- Seat for the wrist reducer under a robot's hollow forearm.
- Datum: wrist axis and the forearm's underside.
- Forearm: steel tube with a 4 mm wall and a round opening of 126.4 mm; the ring is welded into it.
- Reducer: comes from below. Flange 118 mm across, 95 mm pilot body going up, eight M5 screws on a 54.5 mm radius, the first at 22.5°.
- The seat must be square to the wrist axis after all welding is done.
- Loads: 70 kg hanging, about 220 N m of tilt, 160 N m of torque.
- Quantity: 120 a year.

A 4 mm tube wall is too thin to centre a reducer or hold its threads, so a thick ring is let into it. It is laser-cut from S235 and welded in. Only then is it faced, bored and tapped, because the weld would pull a finished seat.

The ring is 126 mm across and 14 mm thick. It stands 2 mm below the forearm, so a cutter can face it without touching the tube, and 8 mm above the wall inside.

The 95 mm bore centres the reducer over the full thickness, with a chamfer to lead it in. Eight M5 threads run right through, with 4.5 mm of steel toward the bore and 6 mm toward the rim. At about 7 kN of preload each and friction of 0.15, they hold 8 x 7,000 x 0.15 x 0.0545 = 458 N m, against 160.

The part in CadQuery (millimetres):

```python
"""Wrist ring. Its seat, which looks down in the arm, is the upper face.

z = 0 is the end inside the forearm; the forearm's underside is at z = 12, the seat at z = 14.
"""

import math
import cadquery as cq


def circle_of(count, radius, first=0):
    """Points evenly spaced on a circle."""
    return [polar(radius, first + 360 * k / count) for k in range(count)]


def polar(radius, angle):
    return (radius * math.cos(math.radians(angle)), radius * math.sin(math.radians(angle)))


LEAD_IN = 0.8
WRIST_RING = 126
WRIST_RING_T = 14
WRIST_BODY = (95, 84)
WRIST_SCREWS = circle_of(8, 54.5, 22.5)

ring = (
    cq.Workplane("XY")
    .circle(WRIST_RING / 2)
    .circle(WRIST_BODY[0] / 2)
    .extrude(WRIST_RING_T)
    .faces(">Z")
    .edges(cq.selectors.RadiusNthSelector(0))
    .chamfer(LEAD_IN)
    .faces(">Z")
    .workplane(origin=(0, 0, WRIST_RING_T))
    .pushPoints(WRIST_SCREWS)
    .hole(5)
)

result = ring
```
